- A ring inside a robot joint. It clamps the main bearing's inner ring and is the seat for the gear's thin steel cup.
- Datum: the joint's axis, and the bearing's rear face.
- Bearing: 40 mm bore. Its outer, standing ring begins at 52.2 mm diameter. The hub in the bore ends 3.02 mm below the datum face.
- Gear cup: its boss is 32 mm across with a 16 mm bore, and sits 3 mm above the datum face. Outside the boss, the cup's flexing floor lies only 0.3 mm higher.
- Eight M5 screws on a 24 mm circle run through boss and ring into the hub, at 7.4 kN each.
- A tube of just under 16 mm passes through the middle.
- Torque through the friction faces: 107 N m at peak. Greased surroundings.
- Two a machine, 200 a year.

Eight screws, tightened as reckoned below, press with 96 kN on a boss that has about 413 mm² left between its bore and the screw holes. That is 232 MPa, over four fifths of what common aluminium stands before it yields, and the seat must stay flat for the gear to run true. So the ring is 42CrMo4, turned, drilled, ground on its back and blackened.

A flat washer would have to span from the screws to the bearing ring in 3 mm. Instead a spigot of 39.96 mm reaches 3 mm into the bearing, which makes the ring 6 mm thick under the screws. Only the rim from 40 to 48 mm overhangs, and that is the part that presses on the inner ring. At 48 mm it keeps clear of the standing outer ring.

From the boss outward the back falls away by 0.5 mm, so the cup's floor can flex without touching.

The grip on the cup needs more than 7.4 kN a screw. At a radius of 12 mm, their 59 kN carries 107 N m with dry faces, at a friction of 0.15, which leaves no margin. With grease on them, at 0.10, it carries 71 N m, a third too little, and the cup slips at peak torque. So the joint's designer is asked for screws of class 12.9, tightened to 12 kN each with about 10 N m, and the ring is fitted with its faces wiped free of grease and of the blackening's oil. Their 96 kN carry 173 N m dry and still 115 N m greased. The seat's 232 MPa are easy for 42CrMo4.

The model, in CadQuery:

```python
"""Large inner clamp. Its spigot reaches into the bearing, so that only the rim that bears on the ring overhangs.
Z is the joint's axis and runs toward the gear cup; the bearing's rear face, the datum, lies at z = 12.5."""

import cadquery as cq

CLEAR = {2: 2.4, 2.5: 2.9, 3: 3.4, 4: 4.5, 5: 5.5, 6: 6.6, 8: 9, 10: 11}
SLIP = 0.04  # off a shaft that slips into its bore
BEARING_Z = 2.5

bearing = (40, 65, 10)
shoulder = 8
ring_t = 3
boss = 32
bore = 16
boss_pcd = 24
boss_n = 8
thread = 5

neck = bearing[0] + shoulder
ring_z = BEARING_Z + bearing[2]
hub_z = ring_z - ring_t
boss_z = ring_z + ring_t

spigot = bearing[0] - SLIP
edge = 0.3

ring = (
    cq.Workplane("XZ")
    .polyline([
        (bore / 2, hub_z),
        (spigot / 2 - edge, hub_z),
        (spigot / 2, hub_z + edge),
        (spigot / 2, ring_z),
        (neck / 2, ring_z),
        (neck / 2, boss_z - 0.5),
        (boss / 2, boss_z),
        (bore / 2, boss_z),
    ])
    .close()
    .revolve(360, (0, 0), (0, 1))
    .faces(">Z")
    .workplane(origin=(0, 0, 0))
    .polarArray(boss_pcd / 2, 0, 360, boss_n)
    .hole(CLEAR[thread])  # for class 12.9 screws at 12 kN each, on faces free of grease and oil
)

result = ring
```
